Design the pocket that holds a fingertip against the back cloth of a powered therapy glove. Four go on each glove, so 80,000 a year.

Take the datum at the centre of the cloth's round nose, on its underside. The cloth there is 28 mm wide, with a nose radius of 14 mm, and the pocket may cover its last 58 mm. The two are joined round the edge by an overlock seam whose needle passes 4 mm in.

The finger is up to 60 mm round and enters from the wrist side. A crease of the finger lies about 12 mm inside the mouth and must be free to bend. When the glove opens the hand, the pocket lifts the finger pad with up to 9 N: 0.10 N m from suction and 0.12 N m given back by the fully curled actuator, over the 25 mm to the last joint. It is worn on bare skin by patients with stiff fingers, and wiped between users.

A stiff finger must slide in easily and then be lifted by its pad, so the pocket is a soft, shaped thimble. I stretch faced neoprene hot over a pad, let it cool there so that it keeps the shape, and trim it, which gives wall and sewing rim in one piece with no seam under the finger.

The room inside is 16 mm wide and 19 mm deep, with a half-round floor. That is 16 + 22 + 25 = 63 mm round before the cloth stretches, against a 60 mm finger.

The wall is 1.5 mm. A 6 mm allowance turns outward to the 28 mm edge, so a needle 4 mm in catches both layers. The fold has a 2 mm radius on the inside.

An 8 mm slot crosses the floor, centred 12 mm from the mouth. Without it, cloth would bunch in the crease of the bending finger.

The part in CadQuery (millimetres):

```python
"""Pocket."""

import math
import cadquery as cq

TIP_W = 28
POCKET_T, POCKET_L, POCKET_LAP, POCKET_R, SLOT_D, SLOT_Y = 1.5, 58, 6, 2, 8, 12  # the lap is the seam allowance, turned out against the back panel
FINGER_ROOM = 19


def tip_outline(inset=0, length=POCKET_L - TIP_W / 2):
    """The cloth over a pocket, its round end centred on the origin."""
    radius = TIP_W / 2 - inset
    return (
        cq.Workplane("XY")
        .moveTo(-radius, -length)
        .lineTo(radius, -length)
        .lineTo(radius, 0)
        .threePointArc((0, radius), (-radius, 0))
        .close()
    )


def thimble(room, skin, length):
    """A finger's room under z = 0, with so much skin round it; its nose is centred on the origin."""
    bore = TIP_W / 2 - POCKET_LAP
    radius, rise = bore + skin, room - bore
    diagonal = radius * math.sqrt(0.5)
    rod = (
        cq.Workplane("XY", origin=(0, 0, -rise))
        .moveTo(0, radius)
        .lineTo(0, -length)
        .lineTo(radius, -length)
        .lineTo(radius, 0)
        .threePointArc((diagonal, diagonal), (0, radius))
        .close()
        .revolve(180, (0, 0, 0), (0, 1, 0))
    )
    return rod.union(tip_outline(POCKET_LAP - skin, length).extrude(-rise))


def pocket_slot(room):
    return 0, SLOT_Y + TIP_W / 2 - POCKET_L, -room


def pocket_fold(body, skin):
    """The edges along which a pocket's wall, so far outside the finger's room, meets its allowance."""
    wall = TIP_W / 2 - POCKET_LAP + skin

    def on_fold(edge):
        middle = edge.positionAt(0.5)
        return (
            abs(edge.Center().z + skin) < 0.001
            and abs(math.hypot(middle.x, max(middle.y, 0)) - wall) < 0.01
        )

    return body.edges().filter(on_fold)


room = FINGER_ROOM

part = (
    thimble(room, POCKET_T, POCKET_L - TIP_W / 2)
    .union(tip_outline().extrude(-POCKET_T))  # seam allowance
    .cut(thimble(room, 0, POCKET_L))
)
for skin in (POCKET_T, 0):
    part = pocket_fold(part, skin).fillet(POCKET_R - skin)

slot = (
    cq.Workplane("YZ", origin=pocket_slot(room))
    .circle(SLOT_D / 2)
    .extrude(TIP_W / 2, both=True)
)

result = part.cut(slot)
```
